Job: hold one underwater thruster to the side wall of a small drone's bin, 80 a year.

Datum is the front of the thruster's duct, on its axis; aft is the way the water goes. The duct has a flat pad, 28 x 25 mm, 56 mm from the axis, with four M3 inserts at 8 mm to either side and 11 and 24 mm aft. The wall side offers three steel bosses, 12 mm in diameter, which stand 10.5 mm proud of a flat face. They lie 28 mm to either side at 18 mm forward, and on the middle line at 55 mm forward. Each is tapped M6 and takes a screw with a 22 mm washer and a disc spring, which keeps 950 N.

The thruster pushes 30 N either way along its axis. The thruster must come off by the three M6 screws alone. The part stays in sea water.

A flat plate between pad and wall does the job, and at 80 a year I print it in PA12.

It is 12 mm thick because the bosses stand 10.5 mm proud. They end 1.5 mm inside the plate, so the washer presses on the plate and not on steel. Under the washer 950 N spreads over about 260 mm², or 3.6 MPa, and the disc spring follows as the nylon settles.

Thrust acts 68 mm from the wall: 30 N x 68 mm over the 37 mm between front and rear bosses gives 55 N, far below the preload. The 12.3 mm holes locate on the bosses and have a 2 mm lead-in on the wall side.

The M3 holes are countersunk on that same side, so their heads lie flush against the wall and the thruster leaves with its pylon. The outline follows the screws as a rounded kite, with a 34 x 22 mm slot where nothing is fastened.

The part in build123d (millimetres):

```python
"""Pylon."""

from build123d import *

M3_CLEAR = 3.4
PAD_R = 56
PYLON_T = 12
PAD_SCREWS = [(y, z) for y in (-8, 8) for z in (11, 24)]
PYLON_BOLTS = [(-28, -18), (28, -18), (0, -55)]
PYLON_HOLE = 12.3
CUT = Mode.SUBTRACT
X = Vector(1, 0, 0)


def facing(origin, normal, x_dir=None):
    return Location(Plane(origin=origin, x_dir=x_dir, z_dir=normal))


INSERTS = [facing((PAD_R, y, z), X) for y, z in PAD_SCREWS]


def pylon_outline(plane):
    (wide, waist), tip, heel = PYLON_BOLTS[1], PYLON_BOLTS[2][1], PAD_SCREWS[1][1] + 6
    with BuildSketch(plane) as outline:
        Polygon((0, tip - 24), (wide + 17, waist - 2), (16, heel), (-16, heel), (-wide - 17, waist - 2), align=None)
        fillet(outline.vertices(), 10)
        with Locations((0, waist - 2)):
            SlotOverall(34, 22, rotation=90, mode=CUT)
    return outline.sketch


with BuildPart() as pylon:
    extrude(pylon_outline(Plane.YZ.offset(PAD_R)), PYLON_T)
    with Locations(*[facing((PAD_R + PYLON_T, *at), X) for at in PYLON_BOLTS]):
        CounterSinkHole(PYLON_HOLE / 2, PYLON_HOLE / 2 + 2, PYLON_T, 90)
    with Locations(*[i * Pos(0, 0, PYLON_T) for i in INSERTS]):
        CounterSinkHole(M3_CLEAR / 2, 3.4, PYLON_T, 90)

result = pylon.part
```
